- Lifting point under the middle of a three-armed crane arm. With it, people sling the crucible and the graphite parts in and out of an open crystal furnace.
- Datum: the arm's flat underside. A hexagon block there, 140 mm across flats, has an upright M20 thread, 45 mm deep.
- Slings are joined by a level pin of 15 mm, 225 mm below the datum.
- Load: the arm's full rating, 1,800 kg or 17.7 kN, straight down.
- Room: 300 mm are free below the arm.
- It hangs over the open crucible, so nothing may flake or rust off it.
- 30 a year.

Anything that falls from this rod lands in a crucible for chip-grade silicon. Bare 304L needs no paint or zinc, so there is no coating to shed.

The rod is turned from 40 mm bar, and the eye is then milled flat and drilled across. The bar's full width is kept in two places. At the top, a collar 70 mm long gives the M20 thread a shoulder to tighten against the arm. At the bottom, a 60 mm length, milled to 18 mm thick, holds the eye, a hole of 16 mm with 17 mm of metal under it. Between them the rod is 20 mm thick.

The thread is the weakest section: 17,700 N / 245 mm² = 72 MPa, against a yield of about 200 for 304L. It enters the block by up to 35 mm. In the eye, the pin presses with 17,700 / (15 × 18) = 66 MPa, which 304L bears.

A spring pin locks the thread: without it, a load that turns on its slings could unscrew the rod and fall. Once the rod is tight, a 6 mm hole is drilled across block and thread, 25 mm above the datum and 85 mm deep from a free side of the block, and a stainless pin of 6 × 30 mm is driven to its bottom. The arm's designer is asked for the block's share of this hole. The model shows it square to the eye's hole, but its angle depends on where the thread comes tight. Even if the drilled section carried the whole load, it would stand at 17,700 / (245 − 6 × 17.7) = 127 MPa.

The eye is flattened to suit a shackle. Shackles with so thin a pin open only about 20 mm, and across the bar's 40 mm the load would bend the pin to at least 17,700 × 40 / 8 / 331 mm³ = 267 MPa. Two flats, milled square to the hole over the eye's whole 60 mm, leave it 18 mm thick. By the same sum, the bending is then at least 17,700 × 18 / 8 / 331 = 120 MPa.

CAD program (FreeCAD, mm):

```python
"""Spider eye rod. Takes the slings for crucible and hot zone."""

import FreeCAD as App
import Part
from FreeCAD import Vector

UP = Vector(0, 0, 1)
BACK = Vector(0, 1, 0)
RIGHT = Vector(1, 0, 0)


def boss(d, lo, hi):
    return Part.makeCylinder(d / 2, hi - lo, Vector(0, 0, lo), UP)


p = boss(20, -200, 35)
p = p.multiFuse([boss(40, -70, 0), boss(40, -250, -190)]).removeSplitter()
p = p.cut(Part.makeCylinder(16 / 2, 50, Vector(0, -25, -225), BACK))
for y in (-29, 9):  # two flats leave the eye 18 thick, for a shackle
    p = p.cut(Part.makeBox(50, 20, 60, Vector(-25, y, -250)))
# For the spring pin: drilled together with the block, once the rod is tight
p = p.cut(Part.makeCylinder(6 / 2, 50, Vector(-25, 0, 25), RIGHT))

result = p
Part.show(result)
```
